Design the link between shoulder and elbow of a 210 kg robot; 150 a year, in coolant and dust.

Datum: shoulder axis, in the plane of its gearbox's output face; x forward, z up, outside to the robot's right (−y). The elbow axis is parallel at z 1,095, its output face in the same plane. Both outputs centre on Ø260. The shoulder's takes 20 M16 screws on Ø216, the elbow's 16 on Ø210. Stop lugs on the neighbours sweep 15 mm inside the plane; outside it is free but for the balancer.

A balancer pulls with up to 33 kN on a Ø35 pin at x −225, z −37, 33 mm outside the plane. Its eye is 40 thick and 84 across, and its barrel, 258 across, starts 134 behind the pin with the arm upright; the pin's flange takes four M8 on Ø60. Ø40 stop pins stand inward at x 14, z 205 and x 0, z 895. Cable brackets sit inside at z 400 and 620, each on four M6 at 84 × 112. An earth lead takes an M6 inside at x −80, z 400. For mastering, a Ø6 gauge hole faces forward on the shoulder hub and back on the elbow's, each level with its axis and 20 mm outside the plane.

Peak torque: 15,750 N m at the shoulder, 12,250 at the elbow. An emergency stop can reach five times the rated torque: 31,500 and 24,500.

Both gearboxes are on one side, so the arm is a single hollow beam beside them. Ductile iron, sand cast round a core, gives that shape at 150 a year.

At its waist the beam is 244 mm wide and 165 deep with 13 mm walls. Its section modulus there is about 555,000 mm³, so the shoulder's peak torque causes 15.75 × 10⁶ / 555,000 = 28 MPa. An emergency stop doubles that to 57, under a quarter of the 250 MPa at which a soft ductile iron yields. The depth is there for stiffness.

The core rests in two windows of 116 × 62 mm in the inner face, at z 400 and 620, which the cable brackets later cover. The inner face reaches 10 mm past the datum plane, so each hub has a pilot 10 mm deep and still clears the lugs by 5.

The balancer's eye runs in a 45 mm slot between two ears. The thinner is 20.5 mm, and the pin presses on it with 33,000 / (2 × 35 × 20.5) = 23 MPa. Bosses inside the hollow back the stop pins, which sit 55 mm deep.

The part in CadQuery (millimetres):

```python
"""Lower arm. The origin lies on the shoulder axis, 185 mm inside the plane of the gearboxes' output faces, which is y = -185; x forward, z up."""

from math import cos, radians, sin, tan
import cadquery as cq

ARM_LENGTH = 1095
X, Y, Z = cq.Vector(1, 0, 0), cq.Vector(0, 1, 0), cq.Vector(0, 0, 1)
ORIGIN = cq.Vector(0, 0, 0)
STOCK = 3  # machining stock on castings; most of their inside corners are drawn without the pattern's fillet
LEAD = 0.5  # lead-in chamfer
EDGE = 0.5
PITCH = {3: 0.5, 4: 0.7, 5: 0.8, 6: 1, 8: 1.25, 10: 1.5, 12: 1.75, 16: 2}


def polar(r, angle):
    return r * cos(radians(angle)), r * sin(radians(angle))


def spaced(count, first=0):
    return [first + k * 360 / count for k in range(count)]


def ring(at, d, angles):
    """Points on a bolt circle."""
    return [at + cq.Vector(u, 0, v) for u, v in (polar(d / 2, a) for a in angles)]


def side(y):
    """Workplane with x and z; it extrudes toward -y."""
    return cq.Workplane("XZ", origin=(0, y, 0))


def across(x):
    """Workplane with y and z; it extrudes toward +x."""
    return cq.Workplane("YZ", origin=(x, 0, 0))


def sketch(plane, corners):
    """A polygon; a third number rounds that corner."""
    shape = cq.Sketch().face(cq.Wire.makePolygon([cq.Vector(c[0], c[1], 0) for c in corners], close=True))
    for u, v, r in (c for c in corners if len(c) > 2):
        shape = shape.vertices(cq.selectors.NearestToPointSelector((u, v, 0))).fillet(r).reset()
    return plane.placeSketch(shape)


def turned(profile, at=ORIGIN, axis=Z):
    """Revolves corners (radius, height) about the axis."""
    radial = Y if abs(axis.x) > 0.9 else X
    plane = cq.Workplane(cq.Plane(at, radial, radial.cross(axis)))
    return sketch(plane, profile).revolve(360, (0, 0, 0), (0, 1, 0))


def boss(at, axis, d, height, edge=3):
    """A round cast boss or pocket with 2 degrees of draft and a rounded edge."""
    return turned([(0, 0), (d / 2 + height * tan(radians(2)), 0), (d / 2, height, edge), (0, height)], at, axis)


def cutters(profile, at, out):
    """The same turned tool at every point."""
    return cq.Compound.makeCompound([turned(profile, p, out).solids().val() for p in at])


def holes(at, out, d, depth, thread=0, pitch=0, through=False, sink=0):
    """Holes of one kind. Their mouths lie at the points, and "out" points away from the metal."""
    drill = round(d - pitch + 0.001, 1) if thread else d
    r, core = d / 2, drill / 2
    mouth = [(0, 0.01), (sink / 2, 0.01), (r, r - sink / 2)] if sink else [(0, 0.01), (r, 0.01)]
    step = [(r, -thread), (core, -thread)] if 0 < thread < depth else []
    end = [(r, -depth), (0, -depth)] if through else [(core, -depth), (0, -depth - 0.6 * core)]
    return cutters(mouth + step + end, at, out)


def tapped(at, out, d, length, through=False, sink=0):
    """Tapped holes for screws that go in by that length, or through a wall of that thickness."""
    pitch = PITCH[d]
    thread = length if through else round(length + 1.75 * pitch)
    return holes(at, out, d, length if through else round(thread + 2.5 * pitch), thread, pitch, through, sink)


def reamed(at, out, d, depth, through=True):
    return holes(at, out, d, depth, through=through, sink=d + 2 * LEAD)


def zero_hole(at, out):
    """Each axis has one on either side of its joint. At zero they line up, and take a two-pin gauge for mastering."""
    return reamed([at], out, 6, 8, False)


def seats(at, out, d, depth=0, stock=STOCK):
    """Round milled faces: the floor lies "depth" under each point, and the stock above it."""
    r, top = d / 2, stock + 0.5
    return cutters([(0, top), (r, top), (r, -depth), (0, -depth)], at, out)


def bores(at, out, d, depth):
    """Fitting bores in cored holes, under a face that is already cut."""
    r, c = d / 2, 2 * LEAD
    return cutters([(0, 0.5), (r + c, 0.5), (r + c, 0), (r, -c), (r, -depth), (0, -depth)], at, out)


BOLT_CIRCLES = {  # diameter and angles, in the reducer's frame
    # By friction alone the screws of case and output hold an emergency stop: 37 and 32 kN m at the shoulder (2) against 31.5, 29 and 25 at the elbow (3) against 24.5
    "output 2": (216, spaced(20, 9)),
    "output 3": (210, spaced(16, 11.25))}

OUTPUT_PILOT, OUTPUT_FACE = 260, 120  # the reducers' output: its diameter, and z of its face
HUB_FACE = -65
ARM_FACE = -175
HUB_RECESS = OUTPUT_FACE + ARM_FACE - HUB_FACE
STOP_PIN_D = 40
STOP_PIN_SUNK = 55
BALANCER_Y = -218
ARM_HUB_R = (182, 163)
ARM_WIDTHS = [(164, 125), (146, 240), (131, 370), (124, 480), (122, 600), (123, 720), (129, 840), (139, 930), (150, 1005)]  # half width, height
ARM_PARTING, ARM_RIM, ARM_FLOOR, ARM_OUTSIDE, ARM_WALL = -190, -265, -230, -340, 13
ARM_LEVELS = [(ARM_FACE, 12), (ARM_PARTING, 0), (-297, 3), (ARM_OUTSIDE - 5, 41)]  # y, and how far the outline is set in
ARM_PROFILE = [(-160, -200), (ARM_RIM, -200), (ARM_RIM, 25, 200), (ARM_OUTSIDE, 355, 150), (ARM_OUTSIDE, 922), (ARM_FLOOR, 1190), (ARM_FLOOR, 1300), (-160, 1300)]
ROD_EYE = cq.Vector(-225, BALANCER_Y, -37)
CLEVIS_R, CLEVIS_GAP = 45, 45
ARM_PADS, ARM_WINDOWS = (352, 793), (400, 620)
REAR_EAR = (-200, ARM_LENGTH - 125, 20)
SHOULDER_STOP, ELBOW_STOP_R = polar(205, 86), 200
ARM_STOPS = [cq.Vector(SHOULDER_STOP[0], ARM_FACE, SHOULDER_STOP[1]), cq.Vector(0, ARM_FACE, ARM_LENGTH - ELBOW_STOP_R)]
LIFTING_EYE = cq.Vector(136, ARM_FLOOR, ARM_LENGTH + 131)
GUIDE_SCREWS = [(x, z) for x in (-42, 42) for z in (-56, 56)]
ARM_HUBS = [cq.Vector(0, ARM_FACE, z) for z in (0, ARM_LENGTH)]
OUTPUT_FACES = [p - Y * HUB_RECESS for p in ARM_HUBS]
ROD_PIN_FACE = cq.Vector(ROD_EYE.x, ARM_RIM + 2, ROD_EYE.z)
ROD_PIN_HOLES = tapped(ring(ROD_PIN_FACE, 60, spaced(4, 45)), -Y, 8, 24, True)
STOP_PIN_HOLES = reamed(ARM_STOPS, Y, STOP_PIN_D, STOP_PIN_SUNK + 1, False)
ARM_EARTH = tapped([cq.Vector(-80, ARM_FACE, 400)], Y, 6, ARM_WALL, True)
GUIDE_HOLES = tapped([cq.Vector(x, ARM_FACE, w + z) for w in ARM_WINDOWS for x, z in GUIDE_SCREWS], Y, 6, ARM_WALL, True)
ARM_CLAMPS = tapped([cq.Vector(0, ARM_FACE, 168), cq.Vector(106, ARM_FACE, -110)], Y, 10, 92, True, sink=10 + 2 * EDGE)  # for transport
EYE_HOLE = holes([LIFTING_EYE], -Y, 16, ARM_FACE - ARM_FLOOR, through=True, sink=16 + 2 * EDGE)
VENT = holes([cq.Vector(0, ARM_OUTSIDE + 8, 300)], -Y, 6, 24, through=True)
PAD_HOLES = tapped([cq.Vector(x, ARM_OUTSIDE - 5, z) for z in ARM_PADS for x in (-16, 0, 16)], -Y, 8, 6, sink=8 + 2 * EDGE)
ARM_SEATS = [seats(OUTPUT_FACES, Y, 254),
             bores(ARM_HUBS, Y, OUTPUT_PILOT, HUB_RECESS),
             seats([ROD_PIN_FACE], -Y, 87, stock=2)]
ARM_HOLES = [*(tapped(ring(p, *BOLT_CIRCLES[f"output {n}"]), Y, 16, 24) for n, p in enumerate(OUTPUT_FACES, 2)),
             reamed([ROD_PIN_FACE], -Y, 35, ARM_FACE - ROD_PIN_FACE.y), ROD_PIN_HOLES, STOP_PIN_HOLES, GUIDE_HOLES, ARM_EARTH, EYE_HOLE, VENT,
             zero_hole(cq.Vector(ARM_HUB_R[0], -205, 0), X), zero_hole(cq.Vector(-ARM_HUB_R[1], -205, ARM_LENGTH), -X),
             PAD_HOLES]


def arm_outline(y, inset):
    low, high = polar(ARM_HUB_R[0] - inset, 10), polar(ARM_HUB_R[1] - inset, -10)
    edge = [low, *((w - inset, z) for w, z in ARM_WIDTHS), (high[0], ARM_LENGTH + high[1])]
    front, rear = [[cq.Vector(way * u, y, v) for u, v in edge] for way in (1, -1)]
    up, down = [cq.Vector(u, 0, v) for u, v in (polar(1, 100), polar(1, 80))]
    return cq.Wire.assembleEdges([
        cq.Edge.makeSpline(front, tangents=[up, down]),
        cq.Edge.makeThreePointArc(front[-1], cq.Vector(0, y, ARM_LENGTH + ARM_HUB_R[1] - inset), rear[-1]),
        cq.Edge.makeSpline(rear, tangents=[down, up]),
        cq.Edge.makeThreePointArc(rear[0], cq.Vector(0, y, inset - ARM_HUB_R[0]), front[0])])


def egg(y, z, r, reach):
    """Half a circle, and half an ellipse that reaches up, or down if negative."""
    way = 1 if reach > 0 else -1
    return cq.Wire.assembleEdges([
        cq.Edge.makeThreePointArc(cq.Vector(-r, y, z), cq.Vector(0, y, z - way * r), cq.Vector(r, y, z)),
        cq.Edge.makeSpline([cq.Vector(polar(r, a)[0], y, z + polar(reach, a)[1]) for a in range(0, 181, 30)],
                           tangents=[cq.Vector(0, 0, way), cq.Vector(0, 0, -way)])])


def arm_pockets(grow=0):
    """The hollows in the outer face, round both hubs."""
    pockets = []
    for z, floor, rim in ((0, (ARM_FLOOR - 14, 157, 183), (156, 262)), (ARM_LENGTH, (ARM_FLOOR, 145, -163), (150, -188))):
        sign, y = (1 if floor[2] > 0 else -1), (ARM_FACE if grow else floor[0])
        pockets.append(cq.Solid.makeLoft([
            egg(y, z, floor[1] + grow, floor[2] + sign * grow),
            egg(ARM_OUTSIDE - 6, z, max(rim[0], floor[1] + 4) + grow, rim[1] + sign * grow)]))
    return cq.Compound.makeCompound(pockets)


def arm_room(wall):
    levels = ((ARM_FACE - wall, 6), (ARM_PARTING - 8, 1), (-292, 3), (ARM_OUTSIDE, 42))
    profile = [(-170, 172 + wall), (-299 + wall, 172 + wall, 8), (ARM_OUTSIDE + wall, 355, 150), (ARM_OUTSIDE + wall, 920),
               (-326 + wall, 962 - wall, 8), (-170, 962 - wall)]
    room = (
        cq.Workplane(obj=cq.Solid.makeLoft([arm_outline(y, inset + wall) for y, inset in levels], True))
        .intersect(sketch(across(-200), profile).extrude(400))
        .cut(arm_pockets(wall + 2))
    )
    for at in ARM_STOPS:  # a boss behind each stop pin
        room = room.cut(boss(at, -Y, STOP_PIN_D + 2 * wall + 6, STOP_PIN_SUNK + STOP_PIN_D / 3 + wall - 5, 6))
    return room


def arm_casting():
    eye = (ROD_EYE.x, ROD_EYE.z)
    clevis = [(-150, 110), (-180, 10, 55), (eye[0] - CLEVIS_R - 3, eye[1] + CLEVIS_R + 2, CLEVIS_R - 2), (eye[0] - CLEVIS_R + 3, eye[1] - CLEVIS_R - 1, CLEVIS_R - 2), (-170, -86, 90), (-110, -135), (-100, 0)]
    ears = [[(60, ARM_LENGTH + 135), (LIFTING_EYE.x + 34, LIFTING_EYE.z + 33, 24), (140, ARM_LENGTH + 55)],
            [(-135, ARM_LENGTH - 75), REAR_EAR, (-115, ARM_LENGTH - 155)]]
    arm = (
        cq.Workplane(obj=cq.Solid.makeLoft([arm_outline(*row) for row in ARM_LEVELS], True))
        .intersect(sketch(across(-300), ARM_PROFILE).extrude(600))
    )
    for outline, outside in ((clevis, ARM_RIM), (ears[0], ARM_FLOOR), (ears[1], -210)):
        arm = arm.union(sketch(side(ARM_PARTING), outline).extrude(ARM_PARTING - outside, taper=2))
        arm = arm.union(sketch(side(ARM_PARTING), outline).extrude(ARM_PARTING - ARM_FACE, taper=2))
    for z in ARM_PADS:
        pad = side(ARM_OUTSIDE + 10).center(0, z).slot2D(84, 62).extrude(15, taper=5).faces("<Y").edges().fillet(3)
        foot = cq.selectors.BoxSelector((-45, ARM_OUTSIDE - 0.5, z - 35), (45, ARM_OUTSIDE + 20, z + 35), boundingbox=True)
        arm = arm.union(pad).edges(foot).fillet(2)
    arm = arm.cut(arm_pockets())
    fields = (  # three fields between the ribs
        cq.Sketch()
        .circle(152)
        .circle(57, mode="s")
        .push([cq.Location(cq.Vector(*polar(100, a), 0), Z, a) for a in spaced(3)])
        .rect(120, 20, mode="s")
        .reset()
        .vertices()
        .fillet(10)
    )
    arm = (
        arm.cut(side(ARM_FLOOR - 15).placeSketch(fields).extrude(-15, taper=8).rotate((0, 0, 0), (0, -1, 0), 70))
        .union(turned([(38, -ARM_FLOOR), (57, -ARM_FLOOR), (55, -ARM_RIM - 3, 4), (40, -ARM_RIM - 3, 4)], ORIGIN, -Y))
        .cut(turned([(0, -ARM_FLOOR), (37.5, -ARM_FLOOR, 5), (40.5, -ARM_RIM), (0, -ARM_RIM)], ORIGIN, -Y))
    )
    for p in ARM_HUBS:
        arm = arm.cut(turned([(0, 1), (127.5, 1), (127, STOCK - HUB_RECESS), (76, STOCK - HUB_RECESS), (72, -32, 8), (0, -32)], p, Y))
    arm = arm.cut(arm_room(ARM_WALL))
    for z in ARM_WINDOWS:
        arm = arm.cut(side(ARM_FACE).center(0, z).slot2D(116, 62, 90).extrude(ARM_WALL + 1))
    gap = [(-300, 150), (-174, 150), (-178, 0, 200), (-161, -84, 200), (-110, -150), (-300, -150)]
    return arm.cut(sketch(side(BALANCER_Y + CLEVIS_GAP / 2), gap).extrude(CLEVIS_GAP))


arm = arm_casting()
for cutter in (*ARM_SEATS, ARM_CLAMPS, *ARM_HOLES):
    arm = arm.cut(cutter)

result = arm
```
